- The lid of the sheet steel housing at the foot of a server lifter's mast. It also serves as the control panel.
- Datum: mast centreline (x) and mast front face (y, towards the operator).
- Housing's upper edge: 305 mm wide, from y = 52 to 168; front corners rounded at 25 mm. The lid is welded to its front and sides, which end at y = 151. The last 17 mm belong to the housing's cover, which comes off towards the operator and stays 0.5 mm clear below the lid.
- Mast: up to 67 mm wide and 80 mm deep, passing up through the lid's front edge.
- Two M16 cord glands at x = ±98, y = 88.
- Two 12 mm lamps at x = −105 and −55, y = 128.
- A 22 mm key switch at x = 25, y = 128, which must not turn with the key.
- Loads: tugs on the cords and the turning of the key.
- Indoors; 500 a year.

Cord tugs and a key are light loads, so 2 mm DC01 sheet is enough. It is laser cut with all its openings, folded once, welded to the housing and powder coated.

The mast opening is 68 mm wide and runs back to y = 80.5. That leaves 0.5 mm at the mast's widest point on each side and behind it, so the lid never rubs the mast.

The holes are 16.2, 12.2 and 22.3 mm, a little over the threads they take. The key switch's hole has a 3.2 mm wide notch to IEC 60947-5-1, which keeps the body from turning with the key.

At the operator's side the sheet runs on as a lip, 250 mm wide and bent up at 20°. The fold stiffens the edge nearest the switch and lamps. The lip's free corners are rounded at 12 mm, as hands pass there.

CAD program (FreeCAD, mm):

```python
"""Top panel."""

import math
import FreeCAD as App
import Part
from FreeCAD import Vector

MAST_D = 80
FRONT_Y = 52
HOUSE_W, HOUSE_H, HOUSE_D, HOUSE_R = 416, 528, 140, 25
TAPER = 6
RAKE = 2.6
SHEET_T = 2
RECESS = 34
GLAND_AT, LAMP_AT, KEY_AT = ((-98, 88), (98, 88)), ((-105, 128), (-55, 128)), (25, 128)


def tan(degrees):
    return math.tan(math.radians(degrees))


def edge_at(shape, point):
    return min(shape.Edges, key=lambda e: e.CenterOfMass.distanceToPoint(point))


back = FRONT_Y + HOUSE_D - HOUSE_H * tan(RAKE)
width = HOUSE_W - 2 * HOUSE_H * tan(TAPER)
panel = Part.makeBox(width, back - FRONT_Y, SHEET_T, Vector(-width / 2, FRONT_Y, 0))
panel = panel.makeFillet(HOUSE_R, [
    e for e in panel.Edges if e.Length < SHEET_T + 0.1 and e.CenterOfMass.y < FRONT_Y + 1
])
panel = panel.makeFillet(6, [
    e for e in panel.Edges if e.Length < SHEET_T + 0.1 and e.CenterOfMass.y > back - 1
])
panel = panel.cut(Part.makeBox(
    2 * RECESS, 2 * MAST_D + 1, SHEET_T, Vector(-RECESS, -(2 * MAST_D + 1) / 2, 0)
))
for places, diameter in ((GLAND_AT, 16.2), (LAMP_AT, 12.2), ([KEY_AT], 22.3)):
    for x, y in places:
        panel = panel.cut(Part.makeCylinder(diameter / 2, SHEET_T, Vector(x, y, 0)))
# IEC 60947-5-1 notch: the switch can't turn
panel = panel.cut(Part.makeBox(3.2, 13, SHEET_T, Vector(KEY_AT[0] - 3.2 / 2, KEY_AT[1], 0)))

# lip, bent up by 20 degrees at one thickness inside
miter = SHEET_T / 2 * tan(10)
end_y, end_z = back + 30, SHEET_T / 2 + 25 * tan(20)
dy, dz = SHEET_T / 2 * math.sin(math.radians(20)), SHEET_T / 2 * math.cos(math.radians(20))
profile = [
    Vector(-125, y, z)
    for y, z in (
        (back, 0),
        (back + 5 + miter, 0),
        (end_y + dy, end_z - dz),
        (end_y - dy, end_z + dz),
        (back + 5 - miter, SHEET_T),
        (back, SHEET_T),
    )
]
lip = Part.Face(Part.makePolygon(profile + profile[:1])).extrude(Vector(250, 0, 0))
lip = lip.makeFillet(2 * SHEET_T, [edge_at(lip, Vector(0, back + 5 + miter, 0))])
lip = lip.makeFillet(SHEET_T, [edge_at(lip, Vector(0, back + 5 - miter, SHEET_T))])
lip = lip.makeFillet(12, [
    e for e in lip.Edges if e.Length < SHEET_T + 0.1 and e.CenterOfMass.y > back + 20
])

result = panel.fuse(lip).removeSplitter()
Part.show(result)
```
